Please design the front right upright of a shoulder-worn yoke. It joins the chest plate to the tube that slopes back over the shoulder.

Measure from the plate's lower edge and the upright's centre line. The plate lies on the front face. Its three M4 screws are 10, 24 and 84 mm up, all 10 mm outboard. Each runs in a flanged sleeve, 6.44 mm outside, that enters from the rear and bears on the inside of the front wall.

The sloping tube is aluminium 6061, 38 x 16 x 1 mm, broad faces front and rear. The front faces meet 100 mm up, where the line turns back by 42 degrees. The joint is permanent.

A plug with a 1.2 mm flange closes the bottom, flush with the plate's edge. The chest pushes forward on the plate with 42 N per side, 44 mm up. Dry indoor use; ten a year.

The sloping tube settles most of this: the same 38 x 16 x 1 mm section in 6061 matches it wall to wall and welds to it. The 42 degree turn is shared, so the top is sawn at 21 degrees. The bottom is square. The front face is 98.8 mm long, which leaves 1.2 mm for the plug's flange.

The push gives 42 N x 56 mm = 2.4 N m at the mitre. With a section modulus of about 590 mm³ that is 4 MPa, low even for metal softened by welding.

The screw holes differ from wall to wall. The front wall has 4.5 mm holes that pass only the screw. The rear wall has 6.5 mm holes that let the sleeve in. The sleeve then stops against the front wall and takes the clamping, which would otherwise squash a 1 mm wall. Sawing and drilling need no tooling.

The model, in CadQuery:

```python
"""Right chest tube. x runs up it from its square lower end, which is 1.2 mm above the plate's lower edge; the front face is on y = 0, and -z is outboard."""

import math
import cadquery as cq

RIGHT = -1  # the wearer's side, as the sign of x
M4_HOLE = 4.5
TUBE_W, TUBE_H = 38, 16
TUBE_WALL = 1
SLEEVE_SEAT = 6.5
PLUG_T = 1.2
PLATE_W = 240
PLATE_LEAN = 18
PLATE_SCREW_X, PLATE_SCREW_UP = 111, (10, 24, 84)
HOOP_X = (PLATE_W - TUBE_W) / 2
CHEST_L, SLOPE = 100, 30
KNEE_MITRE = (90 - PLATE_LEAN - SLOPE) / 2


def tan(a):
    return math.tan(math.radians(a))


length = CHEST_L - PLUG_T
screws = [(up - PLUG_T, RIGHT * (PLATE_SCREW_X - HOOP_X)) for up in PLATE_SCREW_UP]

# Along x, its outer broad face on y = 0 and of this length, mitred at its upper end
part = (
    cq.Workplane("XY")
    .polyline([(0, 0), (0, -TUBE_H), (length - TUBE_H * tan(KNEE_MITRE), -TUBE_H), (length, 0)])
    .close()
    .extrude(TUBE_W / 2, both=True)
)
bore = cq.Workplane("XY", origin=(length / 2, -TUBE_H / 2, 0)).box(
    length + 2 * TUBE_H, TUBE_H - 2 * TUBE_WALL, TUBE_W - 2 * TUBE_WALL
)

# Holes are (x, z) through the outer or the inner broad wall
outer = cq.Workplane("XZ").pushPoints(screws).circle(M4_HOLE / 2).extrude(TUBE_H / 2)
inner = cq.Workplane("XZ").workplane(offset=TUBE_H / 2).pushPoints(screws).circle(SLEEVE_SEAT / 2).extrude(TUBE_H)

result = part.cut(bore).cut(outer).cut(inner)
```
